Each of a mower's two wheel drives needs a small gear on its motor shaft, 120,000 a year in all. It turns a 44-tooth wheel gear of module 1.25 and 20° pressure angle, whose axis lies 40 mm away. Measured from the motor's mounting face, the wheel gear's teeth run from 7.5 to 17.5 mm. The 8 mm shaft is round up to 7 mm, then has one flat 3 mm from its axis up to 18.5 mm. Screw heads reach 5.7 mm and the case's roof lies at 20 mm. The motor gives 2 N m rated and 4 N m peak at 95 rpm, in both directions. The case is sealed and packed with grease.

The centre distance fixes the tooth count: 2 x 40 / 1.25 − 44 = 20. The profile is the same along the whole length, so the gear is pressed in one level and sintered, with a rod forming the D bore. No tooth cutting is needed.

It is 11 mm wide, from 7 to 18 mm, and overlaps the 10 mm mating teeth by 0.5 mm at each end. Its inner face rests on the shoulder where the shaft's flat begins.

At 4 N m the tooth force is 4 / 0.0125 = 320 N. Over 10 mm of contact, with a form factor of 0.32, the root stress would be about 80 MPa, but that factor is for filleted roots. With sharp corners, a load at the tip would bend the 1.97 mm thick root to about 120 MPa, and the notch would raise that further. So every root corner has a radius of 0.5 mm, which clears the mating teeth by 0.1 mm, brings the bending stress down to about 95 MPa and eases the notch. The bore has 0.04 mm of clearance for a retaining compound. Some 6.9 mm of metal remains between the round of the bore and the tooth roots. Each tooth is thinned by 0.075 mm for backlash.

The part in CadQuery (millimetres):

```python
"""Drive pinion, about the motor shaft's axis. The motor's mounting face lies at z = 114, and the shaft points to +z."""

import math
import cadquery as cq

MODULE = 1.25
PINION_TEETH = 20
ROOT_R = 0.5  # in the corners between the teeth
GEAR_Z = 121.5
GEAR_W = 10
MOTOR_SHAFT = 8
MOTOR_FLAT = 3


def polar(r, degrees):
    return r * math.cos(math.radians(degrees)), r * math.sin(math.radians(degrees))


def gear_outline(module, teeth, backlash, z=0):
    """Involute teeth of 20 degrees; one stands on +x."""
    pitch, involute = module * teeth / 2, lambda a: math.tan(a) - a
    base, root, tip = pitch * math.cos(math.radians(20)), pitch - 1.25 * module, pitch + module
    half = lambda r: math.degrees((math.pi * module - backlash) / (4 * pitch) + involute(math.radians(20)) - involute(math.acos(min(base / r, 1))))
    at = lambda r, s, k: polar(r, 360 * k / teeth + s * half(r))
    radii = [base + (tip - base) * t for t in (0, 0.15, 0.4, 0.7, 1)]
    wires = cq.Workplane("XY", origin=(0, 0, z)).moveTo(*at(root, -1, 0))
    for k in range(teeth):
        wires = (
            wires.lineTo(*at(base, -1, k))
            .spline([at(r, -1, k) for r in radii[1:]], includeCurrent=True)
            .lineTo(*at(tip, 1, k))
            .spline([at(r, 1, k) for r in radii[-2::-1]], includeCurrent=True)
            .lineTo(*at(root, 1, k))
            .lineTo(*at(root, -1, k + 1))
        )
    return wires.close()


def gear_blank(module, teeth, backlash, z0, z1):
    return gear_outline(module, teeth, backlash, z0).extrude(z1 - z0)


def d_shaft(d, flat, z0, z1):
    """A round with one flat, which lies that far from the axis on +x."""
    y = math.sqrt((d / 2) ** 2 - flat ** 2)
    return (
        cq.Workplane("XY", origin=(0, 0, z0))
        .moveTo(flat, y)
        .threePointArc((-d / 2, 0), (flat, -y))
        .close()
        .extrude(z1 - z0)
    )


def pinion_hole():
    return d_shaft(MOTOR_SHAFT + 0.04, MOTOR_FLAT + 0.02, GEAR_Z - 20, GEAR_Z + 30)


pinion = gear_blank(MODULE, PINION_TEETH, 0.15, GEAR_Z - 0.5, GEAR_Z + GEAR_W + 0.5).rotate((0, 0, 0), (0, 0, 1), 180 / PINION_TEETH)
# before the bore is cut, the root corners are the innermost edges along z
pinion = pinion.edges("|Z").sort(lambda e: math.hypot(e.Center().x, e.Center().y))[:2 * PINION_TEETH].fillet(ROOT_R)
pinion = pinion.cut(pinion_hole())

result = pinion
```
